The lower back opening of a restaurant robot needs a removable cover that also carries its speaker and supply controls. Seen from behind, with the opening's centre as zero, the opening is 136 mm wide and 184 mm high in a flat seat 20 mm wide all round, with M4 threads at 76 mm to each side and 84 mm up and down. The cover holds a speaker with a 78 mm square frame and four M3 screws on a 62 mm square, a hand-turned main switch with a keyed 22 mm barrel, and a fuse holder and a charging socket with 16 mm barrels; a 22 mm brake knob, fixed to the chassis behind, must pass freely at 52 mm left and 12 mm below centre, at 7° to the cover's normal. Indoors, 500 a year.

All the units mount on a flat face, so a flat plate is enough: 3 mm aluminium 5052, laser-cut, tumbled and powder-coated. At 164 × 212 mm it laps the opening by 14 mm all round and stays on the 20 mm seat.

The knob's place is fixed, so the rest is arranged round it. Its hole is 28 mm, which leaves 3 mm round the knob for the tilt and for scatter of the figure. The speaker goes above, centred 38 mm up, where its frame clears that hole. Switch, fuse and socket stand in a row 60 mm below centre, at −42, 2 and 42 mm, with room between them for fingers.

The speaker sounds through 61 holes of 4 mm in rings 7.5 mm apart. That gives about 770 mm² of opening and leaves at least 3.5 mm of metal between holes. The switch's 22.3 mm hole has a notch for the barrel's key, so that turning the handle cannot turn the switch.

The part in FreeCAD (millimetres):

```python
"""Power cover."""

import math
import FreeCAD as App
import Part
from FreeCAD import Vector

LOWER_SEAT = dict(z=360, y=198, lean=7, opening=(136, 184))
OPENING_RADIUS = 8
COVER_SCREW_OUT = 8
CLEAR = {3: 3.4, 4: 4.5, 5: 5.5, 6: 6.6, 8: 9}  # ISO 273 clearance holes
COVER_T, COVER_LAP, COVER_CORNER = 3, 14, 12
SPEAKER_AT = (0, 38)
SPEAKER_PITCH = 62
GRILLE_HOLE = 4
GRILLE_PITCH = 7.5
MAIN_SWITCH_AT, FUSE_AT, SOCKET_AT = (-42, -60), (2, -60), (42, -60)
BIG_BARREL, SMALL_BARREL, BARREL_KEY = 22, 16, (3.2, 1.8)  # panel holes to IEC 60947-5-1; a key holds the main switch, which is turned by hand
RELEASE_X = 52
RELEASE_Z = 348
KNOB_HOLE = 28


def cover_holes(seat):
    width, height = seat["opening"]
    return [(sx * (width / 2 + COVER_SCREW_OUT), sy * (height / 2 - OPENING_RADIUS)) for sx in (-1, 1) for sy in (-1, 1)]


def grid(at, pitch):
    return [(at[0] + sx * pitch[0] / 2, at[1] + sy * pitch[1] / 2) for sx in (-1, 1) for sy in (-1, 1)]


def back_cover(seat, rounds, keyed_at):
    width, height = (size + 2 * COVER_LAP for size in seat["opening"])
    cover = Part.makeBox(width, height, COVER_T, Vector(-width / 2, -height / 2, 0))
    corners = [e for e in cover.Edges if e.BoundBox.ZLength > COVER_T / 2]
    cover = cover.makeFillet(COVER_CORNER, corners)

    holes = [Part.makeCylinder(d / 2, COVER_T + 2, Vector(x, y, -1))
             for d, places in [(CLEAR[4], cover_holes(seat)), *rounds] for x, y in places]
    barrel_radius = (BIG_BARREL + 0.3) / 2
    holes.append(Part.makeCylinder(barrel_radius, COVER_T + 2, Vector(keyed_at[0], keyed_at[1], -1)))
    cover = cover.cut(holes)

    key = Part.makeBox(BARREL_KEY[0], 2 * BARREL_KEY[1], COVER_T + 2,
                       Vector(keyed_at[0] - BARREL_KEY[0] / 2, keyed_at[1] + barrel_radius - BARREL_KEY[1], -1))
    return cover.cut(key)


grille = [(SPEAKER_AT[0] + ring * GRILLE_PITCH * math.cos(a), SPEAKER_AT[1] + ring * GRILLE_PITCH * math.sin(a))
          for ring in range(5) for a in (math.tau * k / max(6 * ring, 1) for k in range(max(6 * ring, 1)))]

result = back_cover(LOWER_SEAT, [(GRILLE_HOLE, grille), (CLEAR[3], grid(SPEAKER_AT, (SPEAKER_PITCH,) * 2)), (SMALL_BARREL + 0.3, [FUSE_AT, SOCKET_AT]),
                               (KNOB_HOLE, [(-RELEASE_X, RELEASE_Z - LOWER_SEAT["z"])])], keyed_at=MAIN_SWITCH_AT)
Part.show(result)
```
